The pilot of an open single-seat multirotor looks forward through this screen, which keeps wind and spray off legs and display at up to 40 km/h, from 0 to 40 °C. It lies between two 25 mm tubes that rise aft at 36.5°, with their axes 236 mm apart in front and 241 mm behind. Cross tubes leave 485 mm clear along the slope. Six welded tabs with M4 threads carry it, their faces 6 mm above the plane of the tubes' axes. The threads lie 28.4 mm inboard of each tube's axis, at 72, 253 and 446 mm up the slope from the front cross tube's axis. We need 50 a year.

The tabs all lie in one plane, so the screen can be a flat sheet, cut without a mould. Polycarbonate is clear and doesn't shatter over the pilot's legs. It is cut on a router, since a laser would char its edges.

At 40 km/h the air presses with ½ × 1.2 × 11.1² = 74 Pa. A 2 mm sheet spanning 182 mm between screw rows bows about 0.7 mm; at 1 mm it would bow eight times as much.

The sheet lies lower than the tops of the tubes, so it has to fit between them. Its edges stay 14 mm from their axes, which leaves 3 mm a side. That makes it 208 mm wide in front, 213 mm behind and 475 mm long, with 6 mm corners.

The six holes are 5 mm for M4 screws. Over 40 K the sheet grows some 0.6 mm more than the frame between the end screws, and the 0.5 mm of play round each screw takes that up. The liquid thread-locker used elsewhere on the aircraft would crack polycarbonate round the holes, so these six screws have a dry nylon patch on their threads instead. The patch also holds a screw that is only lightly tightened, so the sheet can still slide under the heads. It grips less each time, so new screws go in after five removals.

CAD program (CadQuery, mm):

```python
"""Windscreen. The origin lies on its underside, midway between the side tubes and 259 mm up the slope from the front cross tube's axis; x runs up the slope and z outward."""

import math
import cadquery as cq

LEFT, RIGHT = -1, 1
ARMS = {"front": (-1080, 405), "rear": (1076, 580)}
RAIL_D = 25
POST_SETBACK = 28
NOSE_X, NOSE_Y = ARMS["front"][0] - POST_SETBACK, 118
TAIL_X, TAIL_Y = ARMS["rear"][0] + POST_SETBACK, 132
NOSE_HIGH = 474
DASH_TOP_X, DASH_TOP_Z = -672, 797
THICK = 4.76
GLAZING = 2
TAB_REACH = 16
PANEL_INSET, PANEL_PROUD = 14, 6

ORIGIN_X = -900
ENDS = (-1094, -712)
TABS_X = (-1050, -905, -750)

STRETCH = math.hypot(DASH_TOP_X - NOSE_X, DASH_TOP_Z - NOSE_HIGH) / (DASH_TOP_X - NOSE_X)  # slope length for each mm aft
SPLAY = (TAIL_Y - NOSE_Y) / (TAIL_X - NOSE_X)  # the arch widens by this much a side for each mm aft


def on_flat(x):
    """The right arch's axis at x, seen square to the panel."""
    return ((x - ORIGIN_X) * STRETCH, NOSE_Y + SPLAY * (x - NOSE_X))


def arch_tabs():
    """Where the tabs' screw holes lie when the tabs' edges meet the arches."""
    reach = math.sqrt((RAIL_D / 2) ** 2 - max(PANEL_PROUD - THICK, 0) ** 2) + TAB_REACH
    lean = math.atan2(SPLAY, STRETCH)
    return [
        (u + reach * math.sin(lean), side * (v - reach * math.cos(lean)))
        for side in (LEFT, RIGHT)
        for u, v in map(on_flat, TABS_X)
    ]


(x0, y0), (x1, y1) = (on_flat(x) for x in ENDS)

result = (
    cq.Workplane("XY")
    .polyline([
        (x0, PANEL_INSET - y0),
        (x1, PANEL_INSET - y1),
        (x1, y1 - PANEL_INSET),
        (x0, y0 - PANEL_INSET),
    ])
    .close()
    .extrude(GLAZING)
    .edges("|Z")
    .fillet(6)
    .faces(">Z")
    .workplane(origin=(0, 0, 0))
    .pushPoints(arch_tabs())
    .hole(5)  # for screws with a dry nylon patch; liquid thread-locker cracks polycarbonate
)
```
